- Holds a control board on top of a small gearmotor and keeps its underside off bare metal and moving gears.
- Datum: front face of the gearbox; lengths run rearward.
- Gearbox: 0 to 9 mm, open between three brass plates whose flat upper edges are 10 mm wide.
- Motor: steel can from 9 to 22.5 mm, with a flat 6.6 mm wide on top; then a plastic cap with live terminals.
- Board: 12 mm wide, from 0.2 to 24.6 mm. A sensor on it watches the can's temperature.
- At most 0.4 mm of height is free between motor and board.
- Up to 8.4 V; warm motor, cut off at 70 °C; 10,000 a year.

One sheet with adhesive on both faces can insulate and fasten at once, with no clips or screws in a 0.4 mm gap. PET film insulates 8.4 V many times over, and a steel-rule die cuts it cheaply.

It is 0.25 mm thick: stiff enough to span the open bays between the gearbox plates, yet thin enough for the board to feel the can's heat. How closely the sensor follows the motor needs a test.

The width is 10 mm, the flat width of the brass plates, so no sticky edge hangs over their rounded corners. On the can's narrower flat, 1.7 mm a side overhangs. The length is 21.6 mm. Starting level with the board, it runs over the gears and nearly the whole length of the can, and ends 0.7 mm before the plastic cap, clear of the terminals and their wires. Corners are rounded to 0.5 mm, so they don't lift.

The model, in CadQuery:

```python
"""Insulating film. The origin is the middle of its lower face, 11 mm behind the gearbox's front face; x runs rearward, z up."""

import cadquery as cq

FILM_L, FILM_W, FILM_T, FILM_R = 21.6, 10, 0.25, 0.5  # adhesive on both faces

result = (
    cq.Workplane("XY")
    .rect(FILM_L, FILM_W)
    .extrude(FILM_T)
    .edges("|Z")
    .fillet(FILM_R)
)
```
